We need the front grille of a radio-driven drinks cooler that looks like an off-road truck. It gives the truck its face, holds two headlamps and takes the first knock when someone drives into a chair leg. It may flex but must not shatter.

Measure across from the middle plane and up from the floor. The nose is an upright face, flat for 342 mm across and up to a height of 341 mm, with edges rounded by 6 mm. Its upper corners are cut off from (±146, 346) to (±177, 328). Below 237 mm the wheel arches leave only its middle 173 mm, and below 171 mm the steering tunnel takes the middle 138 mm of that, which leaves two strips that are flat down to 157 mm. Four M4 rivet nuts sit in it at (±53, 217) and (±98, 318), with 9 mm flanges standing 1 mm proud. Holes of 50 mm for the lamps are at (±123, 286). Each lamp has a 30 mm body, a 36 mm lens flange and barbs that spring out behind a 2.5 mm floor.

Stay within 380 mm across, heights of 150 to 350 mm, 30 mm forward of the nose and 60 mm behind it at the lamps. It lives in sun and rain. 2,000 a year.

A part that must bend and recover, with deep cups and a truck's relief, suits injection-moulded polypropylene. It must be a black impact copolymer stabilised against UV, because plain polypropylene turns brittle in the sun and would then shatter. I make it a shell with 2.5 mm walls, open at the back, so it stays light and cools evenly. The rim leans by 16 degrees and the bays by 10, so the relief releases straight from the tool.

Two uprights stand 24 mm forward and the rim 18 mm, so a chair leg meets them before it meets a lamp. The lamps sit at the bottom of cups, on floors 19 mm behind the nose face. Each cup is 49 mm across where it enters the 50 mm hole, and its floor is 2.5 mm thick with a 30.3 mm hole for the lamp's barbs.

The four screw seats are sunk into the face. Their bosses end 1 mm short of the nose, so they land on the rivet nuts' flanges while the shoulders round the cups, the window's edge, the uprights' feet and the lower edge between them lie on the nose. The rim hangs over the nose's rounded edges and the wheel arches, and touches the nose only at its two lower corners, where about 20 mm of each slanting edge lies on the flat.

The model, in build123d:

```python
"""Guard. x runs across from the middle plane, y up from the floor, z forward from the nose."""

import functools
import math
from build123d import *

DRAFT = 1
GUARD_WALL, GUARD_EDGE, GUARD_PLATE, GUARD_RIM, GUARD_POST = 2.5, 3, 7, 18, 24
GUARD_OUTLINE = [(143, 230), (178, 250), (178, 328), (146, 346)]
GUARD_RIM_DRAFT, BAY_DRAFT = 16, 10
GUARD_APRON = [(75, 175), (75, 202), (126, 236), (126, 247)]
LAMP_BAY = [(80, 252), (137, 252), (157, 263), (157, 316), (139, 326), (80, 326)]
MIDDLE_BAY = [(72, 253), (72, 326)]
GUARD_WINDOW = [(38, 260), (52, 270), (52, 308), (48, 313)]
POST_SECTION = [(63, -10), (65, 30), (89, 30), (91, -10)]
POST_SIDE = [(-10, 156), (7, 157), (20, 172), (GUARD_POST, 250), (23, 337), (15, 342), (-10, 343)]
HEADLAMP_Y = 123
HEADLAMP_Z = 286
HEADLAMP_D = 30
CUP_RING_R, CUP_STEP_R, CUP_MOUTH_R, CUP_FOOT_R, CUP_DEPTH = 31, 27, 22, 18.2, 19
GUARD_SCREWS = [(side * u, v) for side in (-1, 1) for u, v in ((53, 217), (98, 318))]
RIVET_FLANGE = 1
M4_HOLE = 4.8
FAR = 900


def slope(angle):
    return math.tan(math.radians(angle))


def about_second(points):
    """Half an outline, completed by its image across the second axis."""
    return [*points, *[(-a, b) for a, b in points[::-1] if a]]


def inset(points, by):
    """The corners of a polygon whose sides have all moved inward."""
    turn = sum(p[0] * q[1] - q[0] * p[1] for p, q in zip(points, points[1:] + points[:1]))
    corners = [Vector(*p) for p in (points if turn > 0 else points[::-1])]
    moved = []
    for a, b, c in zip(corners[-1:] + corners[:-1], corners, corners[1:] + corners[:1]):
        m, n = (Vector(0, 0, 1).cross(side).normalized() for side in (b - a, c - b))
        moved.append(tuple(b + (m + n) * (by / (1 + m.dot(n))))[:2])
    return moved


def outline(points, by=0, radius=0, plane=Plane.XY):
    """A polygon as a sketch, moved inward and with round corners if wanted."""
    with BuildSketch(plane) as sketch:
        Polygon(*inset(list(points), by), align=None)
        if radius:
            fillet(sketch.vertices(), radius)
    return sketch.sketch


def prism(side=None, plan=None, section=None, by=0, half=FAR):
    """What a side view (x, z), a plan (x, y) and a section (y, z) have in common, each moved inward."""
    views = [(side, Plane.XZ, half - by), (plan, Plane.XY, FAR), (section, Plane.YZ, FAR)]
    with BuildPart() as solid:
        for points, plane, reach in views:
            if points:
                extrude(outline(points, by, plane=plane), reach, both=True, mode=Mode.INTERSECT if solid.part else Mode.ADD)
    return solid.part


def turned(points, radius=0):
    """A solid turned about z from an outline (r, z)."""
    with BuildPart() as solid:
        revolve(outline(points, radius=radius, plane=Plane.XZ), Axis.Z)
    return solid.part


def post(r, z0, z1, angle=DRAFT):
    """A round boss or core pin that has radius r at z1 and grows toward z0."""
    return turned([(0, z0), (r + abs(z1 - z0) * slope(angle), z0), (r, z1), (0, z1)])


def tapered(points, z0, z1, angle=DRAFT, by=0, radius=0):
    """An outline at z0 that narrows by the draft on its way to z1."""
    with BuildPart() as solid:
        extrude(outline(points, by, plane=Plane.XY.offset(z0)), z1 - z0, dir=(0, 0, 1))
        walls = [face for face in solid.faces() if abs(face.normal_at().Z) < 0.1]
        draft(walls, Plane((0, 0, z0), z_dir=(0, 0, z1 - z0)), angle)
        if radius:
            fillet([edge for edge in solid.edges() if abs((edge % 0).Z) > 0.5], radius)
    return solid.part


@functools.cache
def guard_core():
    """Lies GUARD_EDGE inside the guard's face, and runs on behind the nose."""
    edge, back = GUARD_EDGE, -8
    with BuildPart() as core:
        add(tapered(about_second(GUARD_OUTLINE), back, GUARD_RIM - edge, GUARD_RIM_DRAFT, edge + back * slope(GUARD_RIM_DRAFT)))
        bays = [*[[(side * u, v) for u, v in LAMP_BAY] for side in (-1, 1)], about_second(MIDDLE_BAY)]
        add([tapered(bay, GUARD_PLATE - edge, 30, -BAY_DRAFT, -edge) for bay in bays], mode=Mode.SUBTRACT)
        add(tapered(about_second(GUARD_APRON), back, GUARD_PLATE - edge, 3, edge))
        upright = prism(POST_SECTION, section=[(v, h) for h, v in POST_SIDE], by=edge)
        add([upright, upright.mirror(Plane.YZ)])
        add(tapered(about_second(GUARD_WINDOW), back - 1, 10, -BAY_DRAFT, -edge - (back - 1) * slope(-BAY_DRAFT), 6), mode=Mode.SUBTRACT)
    return core.part


def guard_form(depth=0):
    """The guard's face, or the room behind a wall that thick."""
    with BuildPart() as form:
        add(guard_core())
        offset(amount=GUARD_EDGE - depth)
        split(bisect_by=Plane.XY)
    return form.part


HEADLAMPS = [(side * HEADLAMP_Y, HEADLAMP_Z) for side in (-1, 1)]
GUARD_SEAT = RIVET_FLANGE + GUARD_WALL

wall, ring_h, hole_r = GUARD_WALL, GUARD_PLATE + 2, HEADLAMP_D / 2 + 0.15
with BuildPart() as guard:
    add(guard_form())
    add(guard_form(wall), mode=Mode.SUBTRACT)
    # lamp cups; a headlamp snaps into the floor of each
    with Locations(*HEADLAMPS):
        Cylinder(CUP_STEP_R + 1, 2 * ring_h, mode=Mode.SUBTRACT)
        add(turned([(CUP_RING_R, GUARD_PLATE - 1), (CUP_RING_R - 1.5, ring_h), (CUP_STEP_R + 0.5, ring_h), (CUP_STEP_R, wall), (CUP_MOUTH_R, wall),
                    (CUP_FOOT_R, -CUP_DEPTH), (hole_r, -CUP_DEPTH), (hole_r + 0.05, -CUP_DEPTH - wall), (CUP_FOOT_R + wall - 0.5, -CUP_DEPTH - wall),
                    (CUP_MOUTH_R + wall, 0), (CUP_STEP_R + wall - 0.3, 0), (CUP_STEP_R + wall, GUARD_PLATE - 1)]))
    # sunk screw seats
    with Locations(*GUARD_SCREWS):
        add(post(6.3, GUARD_PLATE - 1, RIVET_FLANGE))
        add(post(4.3, GUARD_PLATE + 1, GUARD_SEAT, 2), mode=Mode.SUBTRACT)
        Cylinder(M4_HOLE / 2, 10, mode=Mode.SUBTRACT)

result = guard.part
```
